This piece caps one end of a motor's stator tooth, so that a coil can be wound over it. The same piece serves both ends: 24 a motor, 960,000 a year. Datum: stack end face, z outward, x along the tooth from the shaft axis.

- End sheets, to z −2.5: tooth 2.6 wide; yoke 9.2 wide, from x 24.9 to radius 26.8.
- Full sheets below: tooth 4.4 wide, shoe ending at x 16.3, yoke from x 24, bore radius 15.5.
- Coil: 0.63 wire in nested layers of 11, 11, 10, 8, 5 and 1, over 0.2 film on the flanks.
- Two 1 mm pins, feet at z 1.6, x 24.85, y ±2.7.
- Circuit board, underside at z 5.4, 53 outside.
- Next teeth at 30°, slid in along z; each joint has a 0.5 radius rib at radius 26.

Winding tension is about 10 N; heat 130 °C; flame-retardant.

Glass-filled PBT, grade V0, keeps its shape at 130 °C and moulds in thin walls. The mould parts at the face that lies on the stack.

Skirts reach 2.4 mm down round the end sheets with 0.05 mm play. They locate the piece, cover the steel's corners and end flush with the full sheets' flanks, so the film runs over them smoothly.

The wire bends over a saddle 1.2 mm high and 4.8 mm wide, which is the tooth plus two films, with 1 mm corner radii. The cheeks stand 7.3 mm apart. Eleven wires and the half-wire shift of the next layer need 7.25 mm, so the layers nest. The outer cheek is 4.6 mm high, as high as the sixth layer. The inner one needs only 3.6 mm, because the short layers stay away from it.

Two 1.05 mm holes in the outer cheek take the pins with 0.05 mm play; epoxy holds them there. A 2.2 mm square post rises to 5.4 mm and carries the board. The cheek's outer corners are cut back to clear the ribs as the teeth slide together.

The part in CadQuery (millimetres):

```python
"""Tooth insulator."""

import math
import cadquery as cq

END_STACK = 2.5
END_STEP = 0.9
END_YOKE_W = 9.2
SKIRT_PLAY = 0.05
SLOTS = 12
STATOR_BORE = 31
TOOTH_W = 4.4
SHOE_ROOT = 16.3
YOKE_FACE = 24
KEY_R = 0.5
FILM = 0.2
SADDLE_H, SADDLE_R, INNER_CHEEK_H, OUTER_CHEEK_H, CHEEK_GAP = 1.2, 1, 3.6, 4.6, 0.1
POST_AT, POST_W, POST_H = 25.1, 2.2, 5.4
PIN_D = 1
PIN_FOOT = 1.6
PIN_AT = (24.85, 2.7)
PIN_PLAY = 0.05
BOARD_D = 53
SECTOR = 360 / SLOTS
COIL_FROM, COIL_TO, FORMER_W = SHOE_ROOT + FILM, YOKE_FACE - FILM, TOOTH_W + 2 * FILM
DRAFT = 0.6


def slope(degrees):
    return math.tan(math.radians(degrees))


def polar(radius, degrees):
    return radius * math.cos(math.radians(degrees)), radius * math.sin(math.radians(degrees))


def slot_middle(x, inside=0):
    """A point by the plane between two teeth, so far inside it."""
    return x, x * slope(SECTOR / 2) - inside / math.cos(math.radians(SECTOR / 2))


def cheek(face, corner, height):
    """A drafted block from the coil's face, its flanks running on past the corners."""
    past = (2 * corner[0] - face[0], 2 * corner[1] - face[1])
    return (
        cq.Workplane("XY")
        .polyline([past, face, (face[0], -face[1]), (past[0], -past[1])])
        .close()
        .extrude(height, taper=DRAFT)
    )


def cone(radius, top_radius, height):
    """A cone about the motor's axis, with its seam away from the tooth."""
    return cq.Workplane(obj=cq.Solid.makeCone(radius, top_radius, height)).rotate((0, 0, 0), (0, 0, 1), 180)


rim, nose, flank = BOARD_D / 2, STATOR_BORE / 2 + 0.2, TOOTH_W / 2
toe, heel = (math.sqrt(nose**2 - 3.9**2), 3.9), polar(rim, SECTOR / 2 - math.degrees((KEY_R + 0.4) / rim))  # the heel clears the next tooth's rib

# saddle under the coil's head
saddle = (
    cq.Workplane("YZ", origin=(COIL_FROM - 0.3, 0, 0))
    .center(0, SADDLE_H / 2)
    .rect(FORMER_W, SADDLE_H)
    .extrude(COIL_TO - COIL_FROM + 0.6)
    .edges("|X and >Z")
    .fillet(SADDLE_R)
)

# inner cheek, and the outer one, which fills the tooth's sector
inner_cheek = cheek((COIL_FROM, toe[1]), toe, INNER_CHEEK_H).cut(
    cone(nose, nose + INNER_CHEEK_H * slope(DRAFT), INNER_CHEEK_H)
)
outer_cheek = cheek(slot_middle(COIL_TO, CHEEK_GAP), heel, OUTER_CHEEK_H).intersect(
    cone(rim, rim - OUTER_CHEEK_H * slope(DRAFT), OUTER_CHEEK_H)
)

# skirts that locate it on the end sheets, cover their corners and reach under the slot liners
back, yoke, end = flank - END_STEP + SKIRT_PLAY, YOKE_FACE + END_STEP - SKIRT_PLAY, END_YOKE_W / 2 + SKIRT_PLAY
skirt_h = END_STACK - 0.1
skirts = (
    cq.Workplane("XY")
    .polyline([
        (nose, back), (yoke, back), (yoke, end), (math.sqrt(rim**2 - end**2), end), heel, slot_middle(YOKE_FACE, CHEEK_GAP),
        (YOKE_FACE, flank), (SHOE_ROOT, flank), (SHOE_ROOT, toe[1]), toe,
    ])
    .close()
    .extrude(-skirt_h)
    .edges(cq.selectors.NearestToPointSelector((yoke, back, -skirt_h / 2)))
    .fillet(0.4)
    .mirror("XZ", union=True)
)

# post that the board rests on, and holes for the terminal pins
post = cq.Workplane("XY", origin=(POST_AT, 0, OUTER_CHEEK_H)).box(
    POST_W, POST_W, POST_H - OUTER_CHEEK_H, centered=(True, True, False)
)
pins = (
    cq.Workplane("XY", origin=(0, 0, PIN_FOOT))
    .pushPoints([(PIN_AT[0], side * PIN_AT[1]) for side in (1, -1)])
    .circle((PIN_D + PIN_PLAY) / 2)
    .extrude(OUTER_CHEEK_H)
)

result = saddle.union(inner_cheek).union(outer_cheek).union(skirts).union(post).cut(pins)
```
